- Joins four servos into the right hip of a small walking robot: two drive hip pitch, two drive hip roll.
- Datum: the pitch axis at the leg's middle; x to the robot's left (inward), y back, z up.
- Servo case: 30.8 mm thick and wide, reaching 12 beyond its output axis at the near end and 34 at the tail. Horn: 22 across, 3.15 proud. M2 lugs on both faces, 25 apart, 7 and 31 from the axis toward the tail.
- Pitch servos: horn faces of the cases at x = +31.9 (tail down) and x = -31.9 (tail up), facing away from each other.
- Roll servos: axis at x = 16.35, z = 47; case faces at y = -15.9 and 46.9, facing outward, tails down.
- The pelvis walls leave y = -19.4 to 50.4 free. The leg's fork, which swings about the pitch axis, leaves x up to 35.4. Its base passes below the cage: with the leg straight it lies from y = -15.5 to 26, its screw heads up to z = -41.2, and it swings 110 degrees forward and 30 back.
- Each pair stalls at 7.3 N m. Indoor use, frequent falls.
- Servos must be replaceable with their horns on.
- 3 a year.

Three of the four servos can share one rectangular tube: the inner pitch servo hangs in its lower half and the roll pair stands above. I use 6061-T6 tube, 34.9 x 66.7 mm with 1.9 mm walls, sawn 79 long. It leaves about 1.6 mm to each pelvis wall. Milling it wall by wall needs no tooling for three pieces.

The roll horns pass slots of 11.5 mm radius, open at the top, so those servos drop in complete. The inner wall is opened from the top as well. That lets the inner pitch horn down to its place, and a driver in to the outer servo's screws.

The outer pitch servo stands with its back against the tube's outer wall and is screwed on from within. Those four holes are countersunk on the inside, because the servos inside the tube pass less than 0.4 mm away. Below z = 11 the rear wall is gone and the front wall is open between its corners. Sixteen M2 clearance holes take the lug screws.

The part in CadQuery (millimetres):

```python
"""Hip cage right."""

import cadquery as cq

INCH = 25.4
ROLL_RISE = 47
HALF_STEP = 15.5  # from a pitch axis back to the middle of the tube in which pitch and roll servos lie side by side
SERVO = 30.8
HORN_D = 22
LUG_X = 12.5
LUG_NEAR = -7
LUG_FAR = -31
LUGS = [(x, y) for y in (LUG_NEAR, LUG_FAR) for x in (-LUG_X, LUG_X)]
HORN_ROOM = HORN_D / 2 + 0.5  # radius of the notch that a horn passes
WALL = 1.9
POST = 3.6  # width of a corner post's flanges
CORNER_R, BREAK_THROUGH = 1.7, 0.2  # left by the cutter; its run past the wall
PAST = 12  # an open cut runs so far past the stock
M2_CLEAR = 2.2
M2_SINK = 4.5


def span(size, middle=0):
    return middle - size / 2, middle + size / 2


SLIM = 1.375 * INCH
BLOCK = 2.625 * INCH
HIP_STEP = (SERVO + WALL) / 2  # the leg's middle lies in the hip cage's outer wall
TUBE_X, TUBE_Y, TUBE_Z = span(SLIM, HIP_STEP), span(BLOCK, HALF_STEP), (-35, 44)
CUT = WALL + BREAK_THROUGH


def rect(u0, u1, v0, v1):
    return [(u0, v0), (u1, v0), (u1, v1), (u0, v1)]


def pocket(wall, corners, depth):
    """A cut whose corners keep the cutter's radius."""
    along = cq.selectors.ParallelDirSelector(wall.plane.zDir)
    return wall.polyline(corners).close().extrude(depth).edges(along).fillet(CORNER_R)


def drill(part, wall, places):
    """Countersunk lug holes, entering at the wall's workplane."""
    return part.copyWorkplane(wall).pushPoints(places).cskHole(M2_CLEAR, M2_SINK, 90, depth=WALL)


def make_hip_cage_right():
    """The inner pitch servo hangs in it and the roll pair stands in it; the outer pitch servo is screwed to its outer wall from within."""
    end, top = TUBE_Z[0] - PAST, TUBE_Z[1] + PAST
    front, rear = TUBE_Y[0] - PAST, TUBE_Y[1] + PAST
    deck, edge, chin, access = 11, SERVO / 2 + 1, -8, LUG_X + 2.7
    post = TUBE_Y[1] - POST
    slope = [(rear, end), (rear, deck), (TUBE_Y[1], deck), (edge, chin)]

    front_wall = cq.Workplane("XZ", origin=(0, TUBE_Y[0], 0))
    rear_wall = cq.Workplane("ZX", origin=(0, TUBE_Y[1], 0))
    outer_wall = cq.Workplane("YZ", origin=(TUBE_X[0], 0, 0))
    inner_wall = cq.Workplane("YZ", origin=(TUBE_X[1], 0, 0))

    # The sawn length of tube
    part = (
        cq.Workplane("XY", origin=(HIP_STEP, HALF_STEP, TUBE_Z[0]))
        .rect(SLIM, BLOCK)
        .rect(SLIM - 2 * WALL, BLOCK - 2 * WALL)
        .extrude(TUBE_Z[1] - TUBE_Z[0])
    )

    # Front and rear walls: horn notches and windows, open below the deck
    horns = (
        cq.Workplane("XZ", origin=(HIP_STEP, HALF_STEP, ROLL_RISE))
        .circle(HORN_ROOM)
        .extrude(BLOCK, both=True)
    )
    windows = pocket(
        cq.Workplane("XZ", origin=(0, HALF_STEP - BLOCK, 0)),
        rect(*span(17, HIP_STEP), deck + POST, 32),
        -2 * BLOCK,
    )
    below_front = pocket(front_wall, rect(*span(SLIM - 2 * WALL, HIP_STEP), end, deck), -CUT)
    below_rear = (
        rear_wall.polyline(rect(end, deck, TUBE_X[0] - PAST, TUBE_X[1] + PAST))
        .close()
        .extrude(-CUT)
    )
    part = part.cut(horns).cut(windows).cut(below_front).cut(below_rear)

    # Outer wall
    below_outer = (
        outer_wall.polyline(slope + [(front, chin), (front, end)])
        .close()
        .extrude(CUT)
    )
    part = (
        part.cut(below_outer)
        .cut(pocket(outer_wall, rect(-8.5, 8.5, 11, 27), CUT))
        .cut(pocket(outer_wall, rect(edge, post, 18, 37), CUT))
    )

    # Inner wall, open at the top for access to the outer one's screws
    part = (
        part.cut(inner_wall.circle(HORN_ROOM).extrude(-CUT))
        .cut(pocket(inner_wall, slope + [(edge, end)], -CUT))
        .cut(pocket(inner_wall, rect(-8.5, 8.5, -31.5, -15), -CUT))
        .cut(pocket(inner_wall, rect(-access, access, 3, top), -CUT))
        .cut(pocket(inner_wall, [(0, 16), (27, 16), (post, 34), (post, top), (0, top)], -CUT))
    )

    # Lug screws of the inner pitch, outer pitch, front roll and rear roll servos
    part = drill(part, inner_wall, LUGS)
    part = drill(part, outer_wall.workplane(offset=WALL), [(x, -y) for x, y in LUGS])
    part = drill(part, front_wall, [(HIP_STEP + x, ROLL_RISE + y) for x, y in LUGS])
    part = drill(part, rear_wall, [(ROLL_RISE + y, HIP_STEP + x) for x, y in LUGS])
    return part


result = make_hip_cage_right()
```
